This housing bolts a hydraulic wheel motor to a small loader's frame and carries its output shaft. Positions run forward from the flange's front face.
- Frame: four 13.6 mm holes on a 147.6 mm circle; pilots 107.9 mm in front, 127 mm behind.
- Bearings: two taper roller cups, 68 mm outside, and their spacer fill −22 to 21 mm. The front cage needs 65 mm clear.
- Seals on the 35 mm shaft: 35 × 50 × 6 from 32.5 mm, with a 2 mm washer in front; 35 × 42 × 4 dust seal from 40.5 mm.
- Rear joint at −22 mm: flat plate, 76 × 2 mm O-ring, four 3/8-24 bolts on a 93 mm circle, in line with the frame holes, reaching in 14.2 mm, 26 kN each.
- Wheel hub: starts at 50 mm; its skirt, bored 102 mm, reaches back to 32 mm.
- Loads: 10 kN wheel load at 67.5 mm, 930 Nm, oil at 140 bar.
- Mud and dust outside; 3,000 a year.

The frame, the hub's skirt and the bearings set most of this shape. It is sand cast in ductile iron, because cutting a 137 mm square flange and a 91 mm nose from solid would waste most of the block. The working faces are then machined.

The bore only gets smaller toward the front: 68, 65, 50, 42 and 35.6 mm. Bearing and seal seats can therefore be turned from the rear in one chucking and share one axis. The last 1.5 mm is a lip that shields the dust seal, which must then be fitted from inside.

Outside, the 104 mm step ends at 27 mm, 5 mm short of the skirt. The 91 mm nose runs inside the skirt with 5.5 mm a side and stops 4 mm before the hub. Its wall round the 65 mm bore is 13 mm, so 140 bar gives 14 × 65 / 26 = 35 MPa on average across the wall, and about 43 MPa at the bore.

The flange is 16 mm thick and leaves 9.5 mm of iron outside each frame hole. The rear threads are 17 mm deep, so the bolts can't bottom.

CAD program (FreeCAD, mm):

```python
"""Bearing housing."""

from math import cos, radians, sin, tan

import FreeCAD as App
import Part
from FreeCAD import Vector

CUP_FIT = 0.03
FLANGE, FLANGE_T, FLANGE_R = 137, 16, 13
MOUNT_PCD, MOUNT_D = 147.6, 13.6  # four-bolt wheel mount
PILOT_D, PILOT_Z = 107.9, 6
STEP_D, STEP_Z = 104, 27
NOSE_D, NOSE_Z = 91, 46
REAR_PILOT_D, REAR_Z = 127, -22  # the wheel mount's 5 in rear pilot
LIP_D, LIP_Z = 35.6, 44.5
DUST_D, DUST_Z = 42, 40.5  # dust seal 35 x 42 x 4
SEAL_D, SEAL_W, WASHER_T = 50, 6, 2  # shaft seal 35 x 50 x 6, wide enough that the oil holds its washer flat on the shoulder
SEAL_Z = DUST_Z - WASHER_T - SEAL_W
CAVITY_D = 65  # the least shoulder that clears the cage of a 32008 X
BEARING_OD = 68
CUP_W = 14.5
SPACER_W = 14
CUP_SEAT_D = BEARING_OD - CUP_FIT
SPACER_Z = REAR_Z + CUP_W
SHOULDER_Z = SPACER_Z + SPACER_W + CUP_W
TIE_PCD = 93
TIE_D = 9.525
TIE_TAP, TIE_DRILL = 17, 21
ORING_ID = 76
GROOVE_W = 2.6
GROOVE_DEPTH = 1.5


def polar(r, angle):
    return r * cos(radians(angle)), r * sin(radians(angle))


def circle_of(pcd, count, start):
    return [polar(pcd / 2, start + k * 360 / count) for k in range(count)]


TIES, MOUNTS = circle_of(TIE_PCD, 4, 45), circle_of(MOUNT_PCD, 4, 45)
POINT = tan(radians(31))  # depth of a drill's point to its radius
NOSE_OUTLINE = [(NOSE_D / 2 - 0.7, NOSE_Z), (NOSE_D / 2, NOSE_Z - 0.7), (NOSE_D / 2, STEP_Z + 0.6), (NOSE_D / 2 + 0.6, STEP_Z),
                (STEP_D / 2 - 0.8, STEP_Z), (STEP_D / 2, STEP_Z - 0.8), (STEP_D / 2, PILOT_Z + 1.5), (PILOT_D / 2, PILOT_Z - 0.5),
                (PILOT_D / 2, 0.6), (PILOT_D / 2 + 0.6, 0)]
REAR_OUTLINE = [(REAR_PILOT_D / 2 - 1, REAR_Z), (REAR_PILOT_D / 2, REAR_Z + 1), (REAR_PILOT_D / 2, -FLANGE_T - 0.6), (REAR_PILOT_D / 2 + 0.6, -FLANGE_T)]
HOUSING_BORE = [(BEARING_OD / 2 + 0.5, REAR_Z), (CUP_SEAT_D / 2, REAR_Z + 1), (CUP_SEAT_D / 2, SHOULDER_Z), (CAVITY_D / 2, SHOULDER_Z),
                (CAVITY_D / 2, SEAL_Z - 5), (SEAL_D / 2 + 0.5, SEAL_Z - 1), (SEAL_D / 2, SEAL_Z), (SEAL_D / 2, DUST_Z), (DUST_D / 2 + 0.4, DUST_Z),
                (DUST_D / 2, DUST_Z + 0.8), (DUST_D / 2, LIP_Z), (LIP_D / 2, LIP_Z), (LIP_D / 2, NOSE_Z)]


def half_section(points):
    corners = [Vector(r, 0, z) for r, z in points]
    return Part.Face(Part.makePolygon(corners + corners[:1]))


def revolve(section):
    return section.revolve(Vector(0, 0, 0), Vector(0, 0, 1), 360)


def to_axis(points):
    return half_section([(0, points[0][1]), *points, (0, points[-1][1])])


def band(inner_d, outer_d, z0, z1):
    return half_section([(inner_d / 2, z0), (outer_d / 2, z0), (outer_d / 2, z1), (inner_d / 2, z1)])


def drilled(d, depth):
    """A drilled hole from z = 0 up, with its point."""
    return revolve(half_section([(0, 0), (d / 2, 0), (d / 2, depth), (0, depth + d / 2 * POINT)]))


housing = Part.makeBox(FLANGE, FLANGE, FLANGE_T, Vector(-FLANGE / 2, -FLANGE / 2, -FLANGE_T))
housing = housing.makeFillet(FLANGE_R, [e for e in housing.Edges if abs(e.Length - FLANGE_T) < 1e-6])
for x, y in MOUNTS:
    housing = housing.cut(Part.makeCylinder(MOUNT_D / 2, FLANGE_T, Vector(x, y, -FLANGE_T)))
    housing = housing.cut(Part.makeCone(MOUNT_D / 2, MOUNT_D / 2 + 0.4, 0.4, Vector(x, y, -0.4)))
housing = housing.fuse(revolve(to_axis(NOSE_OUTLINE))).removeSplitter()
housing = housing.fuse(revolve(to_axis(REAR_OUTLINE))).removeSplitter()
housing = housing.cut(revolve(to_axis(HOUSING_BORE)))
housing = housing.cut(revolve(band(ORING_ID, ORING_ID + 2 * GROOVE_W, REAR_Z, REAR_Z + GROOVE_DEPTH)))
for x, y in TIES:
    housing = housing.cut(drilled(8.5, TIE_DRILL).translated(Vector(x, y, REAR_Z)))
    housing = housing.cut(Part.makeCylinder(TIE_D / 2, TIE_TAP, Vector(x, y, REAR_Z)))

result = housing
Part.show(result)
```
